The sensor column of a driverless truck stands behind the frame's steel wall, with a 10 mm gap between them. It is fixed at its foot. We want it held to the wall as well, 187 mm higher up, by a piece in that gap.

Take the truck's centreline at that height as datum. The column has two M6 threads there, 60 mm to each side, and the wall has clearance holes opposite them. The screws come from the wall's front. Two 10 mm cable holes pierce the wall 118 mm to each side. A console flange comes down the wall's rear face to 17 mm above the datum.

The column weighs about 17 kg, with its centre 0.75 m above the foot. The truck brakes hardest when empty, at up to 4 m/s², which loads this point with about 270 N, either way. Indoors; 200 a year.

At 270 N, or 135 N a screw, strength decides nothing here. The piece has to fill the gap, seat two screws and weld to the wall. Flat bar of 30 × 10 does that as it comes: its thickness is the gap, so it needs only sawing to 160 and two holes. S235 welds to the wall without trouble.

The length leaves 20 mm beyond each screw's centre and stays 33 clear of the cable holes. The height of 30 puts the top edge 15 above the screws, 2 under the console flange. That leaves no room for a 3 mm fillet along the top, so the bar is welded to the wall at its two ends only, which is ample for 270 N. The holes are 6.6, close round the M6 screws, and are drilled in a jig so that their pitch matches the column's threads. Because the bar is solid between wall and column, the screws can be tightened without bending either sheet.

The part in CadQuery (millimetres):

```python
"""Column stay."""

import cadquery as cq

STAY_T, STAY_H, STAY_HALF = 10, 30, 80
SIDES = (-1, 1)

STAY_SCREWS = [(s * 60, 0) for s in SIDES]


def make_column_stay():
    """Braces the column against the bulkhead."""
    return (
        cq.Workplane("XY")
        .box(2 * STAY_HALF, STAY_T, STAY_H)
        .faces("<Y")
        .workplane(origin=(0, 0, 0))
        .pushPoints(STAY_SCREWS)
        .hole(6.6)
    )


result = make_column_stay()
```
